A crane's camera head hangs by a spigot with an M72 x 2 thread, and this nut draws it tight. One nut works on the boom's mount, where the plate is 12 mm thick with a 72.4 bore. It has to pass sideways between two legs 92 mm apart, in the 33 mm above the spigot's end. The drive's slip ring and its leads take up the lowest 14 mm of that room. The same nut fixes the tilt drive to a wall 8 mm thick inside the head's arm. There a 25 kg camera sits 215 mm out from the wall, and the drive's flange, 140 mm across, bears on the other side. The crew changes heads on set, in gloves and in the cold, with one small tool. Make 40 a year.

Load is small here and room is tight. The camera tips the drive with 25 × 9.81 × 0.215 = 53 N m about the flange's edge, 70 mm from the middle, so the nut pulls with about 0.75 kN. Seven turns of M72 thread in aluminium carry that with ease, so 6061-T6 is enough and adds little weight at the boom's tip.

The legs limit the diameter. At 88 mm the nut passes with 2 mm at each side and still covers a ring almost 7 mm wide round the 72.4 bore. A height of 14 lets it slide in over the slip ring and its leads, where 33 - 14 = 19 mm is free.

Six radial holes of 6.2 mm, 4 deep, take a pin tool every 60 degrees and leave the thread whole. The nut is turned from bar, chamfered 1 mm at both faces and anodised.

The model, in CadQuery:

```python
"""Castle nut."""

import cadquery as cq

SPIGOT_M = 72

nut = (
    cq.Workplane("XY")
    .circle(88 / 2)
    .extrude(14)
    .edges("%CIRCLE")
    .chamfer(1)
    .faces(">Z")
    .workplane()
    .hole(SPIGOT_M)
)

# blind radial holes, 4 deep from the rim
pocket = cq.Workplane("YZ", origin=(44 - 4, 0, 7)).circle(6.2 / 2).extrude(4 + 1)
for k in range(6):
    nut = nut.cut(pocket.rotate((0, 0, 0), (0, 0, 1), 360 * k / 6))

result = nut
```
